This ring joins a turret's tool disc to its shaft and locks both through face teeth. Distances count rearward from the disc's seat. The disc uses eight M8 screws and two 12 mm dowels on a 120 mm circle. The 40 mm shaft enters from the front; its 70 mm flange bears at 12 mm, with six M6 screws on a 55 mm circle and a 40 x 2 mm O-ring under it, round the shaft. A 140 mm lip seal runs from 2 to 15 mm, a thrust shim bears at 22 mm, and a 110 mm bush runs from 25.5 to 50.5 mm. The mating ring has 24 teeth with 20 degree flanks, meshing 4 mm deep about a plane at 56 mm, and overlaps this one from 90 to 110 mm diameter. Three 14 mm guide pins and three springs, 20 mm outside and 40 mm long when locked, stand alternately at 33 mm radius; the springs' far ends lie at 59.5 mm. The lock carries 910 N m under 23.5 kN, in oil. We need 500 yearly.

Seal, bush, thrust face and teeth must all run true to one axis, so it is one turned piece: a flange 140 mm in diameter and 22 mm thick, then a 109.94 mm journal, 58 mm long in all. The flange's rear edge is a cone, over which the seal is slipped on at assembly.

The teeth stand on the rear rim. Inside them the face is sunk 5.5 mm, while the gaps are 4.5 mm deep, so the cutter runs out freely. At 910 N m the flanks carry 910 / 0.05 = 18.2 kN over 24 teeth of about 40 mm² each, or 19 MPa. Wear and accuracy matter more than strength, which suits 31CrMoV9: nitriding hardens it with little distortion, and grinding finishes it.

The shaft's flange bears on the floor of a 71 mm recess, so the clamp force does not load the M6 screws. Spring pockets 21 mm wide and 33 mm deep house most of each spring.

The part in FreeCAD (millimetres):

```python
"""Rotating ring."""

import FreeCAD as App
import Part
from FreeCAD import Vector
from math import cos, pi, radians, sin, tan

STATIONS = range(0, 360, 45)
THIRDS = (0, 120, 240)
EDGE, LEAD_IN = 0.5, 25  # seals slide on over cones of 25 degrees
PITCH = {4: 0.7, 5: 0.8, 6: 1, 8: 1.25, 10: 1.5, 12: 1}  # M12 is a fine thread
TAP_DRILL = {4: 3.3, 5: 4.2, 6: 5, 8: 6.8, 10: 8.5, 12: 11}
GLAND_W = 2.5
GLAND_H = 1.6
FLIP = App.Rotation(Vector(1, 0, 0), 180)


def polar(r, angle):
    return r * cos(radians(angle)), r * sin(radians(angle))


def top(points, z=0):
    """Mouths of holes in a face that looks toward +Z."""
    return [App.Placement(Vector(x, y, z), App.Rotation()) for x, y in points]


def under(points, z=0):
    return [App.Placement(Vector(x, y, z), FLIP) for x, y in points]


def stepped(*steps, bore=False):
    """The (r, z) line of steps (diameter, z at its end), with its ends and shoulders chamfered.
    A third number is the height of a seal's lead-in, where a shaft's step ends or a bore's begins."""
    way, start, line = -1 if bore else 1, 0, []
    for k, (d, end, *lead) in enumerate(steps):
        first, last = (n in (-1, len(steps)) or way * (d - steps[n][0]) > 3 * EDGE for n in (k - 1, k + 1))
        cone = (lead[0], round(lead[0] / tan(radians(LEAD_IN)), 1)) if lead else (EDGE, EDGE)
        (r0, z0), (r1, z1) = [(EDGE, EDGE), cone][::way]
        line += [(d / 2 - way * r0, start), (d / 2, start + z0)] if first else [(d / 2, start)]
        line += [(d / 2, end - z1), (d / 2 - way * r1, end)] if last else [(d / 2, end)]
        start = end
    return line


DISC_T = 60
DISC_BOLTS = [polar(60, a + 22.5) for a in STATIONS]
DISC_DOWELS = [polar(60, a) for a in (135, 315)]
BORE_D = 140
TEETH, FLANK, ADDENDUM, DEDENDUM, TEETH_D, MESH_AT = 24, 20, 2, 2.5, 90, 116
ROTOR_L = MESH_AT + ADDENDUM - DISC_T
SHAFT_D = 40
RECESS = 5.5
COLLAR_T = 12
ROTOR_FLANGE = 22
SEAL_D = 140
BUSH_BORE = 110
ROTOR_OUT = stepped((SEAL_D, ROTOR_FLANGE, 3.5), (BUSH_BORE - 0.06, ROTOR_L))
ROTOR_IN = stepped((71, COLLAR_T), (SHAFT_D, ROTOR_L - RECESS), (TEETH_D, ROTOR_L), bore=True)
GUIDE_PINS, RETURN_SPRINGS, SPRING_POCKET = [polar(33, a + 60) for a in THIRDS], [polar(33, a) for a in THIRDS], 33
BIG_PIN_D = 14
COLLAR_BOLTS = [polar(27.5, a) for a in range(30, 360, 60)]
FLANGE_HOLES = under(DISC_BOLTS), 8, 15.5
FLANGE_DOWEL_HOLES = under(DISC_DOWELS), 12, 15
COLLAR_HOLES = under(COLLAR_BOLTS, COLLAR_T), 6, 13
GUIDE_PIN_HOLES = top(GUIDE_PINS, ROTOR_L - RECESS), BIG_PIN_D, 19
SPRING_POCKETS = top(RETURN_SPRINGS, ROTOR_L - RECESS), 21, SPRING_POCKET
COLLAR_GLAND = under([(0, 0)], COLLAR_T), SHAFT_D + 2 * GLAND_W, GLAND_H


def turned(line):
    """A closed (r, z) line, revolved about Z."""
    points = [Vector(r, 0, z) for r, z in line]
    face = Part.Face(Part.makePolygon(points + points[:1]))
    return face.revolve(Vector(0, 0, 0), Vector(0, 0, 1), 360)


def bored(mouths, d, depth):
    bore = Part.makeCylinder(d / 2, depth, Vector(0, 0, -depth))
    return [bore.transformed(place.toMatrix()) for place in mouths]


def drilled(mouths, d, depth, point=140):
    drill = turned([(0, -depth - d / 2 / tan(radians(point / 2))), (d / 2, -depth), (d / 2, 0), (0, 0)])
    return [drill.transformed(place.toMatrix()) for place in mouths]


def tapped(mouths, d, depth):
    """Threads are drilled three pitches deeper."""
    return drilled(mouths, TAP_DRILL[d], depth + 3 * PITCH[d]) + bored(mouths, d, depth)


def face_teeth_gaps(tips):
    """Each flank is a plane through a radius of the pitch plane, so the teeth of both rings match."""
    widen = ADDENDUM * tan(radians(FLANK))
    slope = pi / 2 / TEETH

    def section(depth):
        narrow = depth * tan(radians(FLANK)) / cos(slope)
        half = [(r, r * tan(slope) + widen - narrow) for r in (TEETH_D / 2 - 4, BORE_D / 2 + 4)]
        return [Vector(x, -y, tips - depth) for x, y in half] + [Vector(x, y, tips - depth) for x, y in reversed(half)]

    mouth, root = section(0), section(ADDENDUM + DEDENDUM)
    sides = [[mouth[i], mouth[i - 1], root[i - 1], root[i]] for i in range(4)]
    faces = [Part.Face(Part.makePolygon(c + c[:1])) for c in [mouth, root[::-1]] + sides]
    gap = Part.makeSolid(Part.Shell(faces))
    return [gap.rotated(Vector(0, 0, 0), Vector(0, 0, 1), k * 360 / TEETH) for k in range(TEETH)]


part = turned(ROTOR_OUT + ROTOR_IN[::-1])
part = part.cut(face_teeth_gaps(ROTOR_L))
part = part.cut(tapped(*FLANGE_HOLES))
part = part.cut(drilled(*FLANGE_DOWEL_HOLES))
part = part.cut(tapped(*COLLAR_HOLES))
part = part.cut(bored(*COLLAR_GLAND))
part = part.cut(drilled(*GUIDE_PIN_HOLES))
part = part.cut(bored(*SPRING_POCKETS))

result = part.removeSplitter()
Part.show(result)
```
